Job: the inboard tube of a folding drone arm, between the frame and the fold fitting.

Measure from the outer face of the frame's root block, outward positive. The block holds the tube in two rings of 28.2 mm bore, from -60 to -48 and from -12 to 0. The fold fitting has a 28.2 mm seat from 110 to 144, with a shoulder at 144. Both have a level 3 mm hole across the arm for a spring pin, at -54 and at 124. The arm's leads run inside in a 10 mm braid, and a nylon bush lines the inboard mouth.

The rotor lifts with up to 78 N, 488 mm out. Weight counts. Volume: 300 a year.

Bending at the block's face decides the section: 78 N x 488 mm = 38 N m. A 28 x 1 mm tube has a section modulus of 553 mm³, so the stress is 69 MPa, a quarter of what 6061-T6 bears. The 28 mm outside leaves 0.1 mm all round for the adhesive, and the 26 mm bore leaves 11.5 mm under the pins that cross it, enough for the 10 mm braid.

Carbon with a 1.5 mm wall would save only about 7 g a tube, and aluminium takes drilled pin holes without splitting.

The tube is sawn to 208 mm. It runs from the fitting's shoulder at 144 back to -64, so it stands 4 mm out of the block. Two 3 mm holes are drilled in a jig, 10 and 188 mm from the inboard end. They go through the sides, where lift causes almost no bending stress. Anodising follows.

The part in build123d (millimetres):

```python
"""Inner tube, along z from its inboard end, which lies at -64 from the block's outer face. The pin holes run along y, which is level in the arm."""

from build123d import *

PIN_D = 3
TUBE_D = 28
TUBE_WALL = 1
TUBE_START = -64
BLOCK_PIN_S = -54
FOLD_S = 156
INNER_SEAT = -12
INNER_PIN = -32
ALONG_X = Rot(0, 90, 0)
INNER_TUBE_L = FOLD_S + INNER_SEAT - TUBE_START
INNER_TUBE_HOLES = [(s - TUBE_START, PIN_D, 90) for s in (BLOCK_PIN_S, FOLD_S + INNER_PIN)]
d = TUBE_D
wall = TUBE_WALL
length = INNER_TUBE_L
cross_holes = INNER_TUBE_HOLES

with BuildPart() as part:
    with BuildSketch():
        Circle(d / 2)
        Circle(d / 2 - wall, mode=Mode.SUBTRACT)
    extrude(amount=length)
    for z, size, angle in cross_holes:
        with Locations(Pos(0, 0, z) * Rot(0, 0, angle) * ALONG_X):
            Hole(size / 2, d)

result = part.part
```
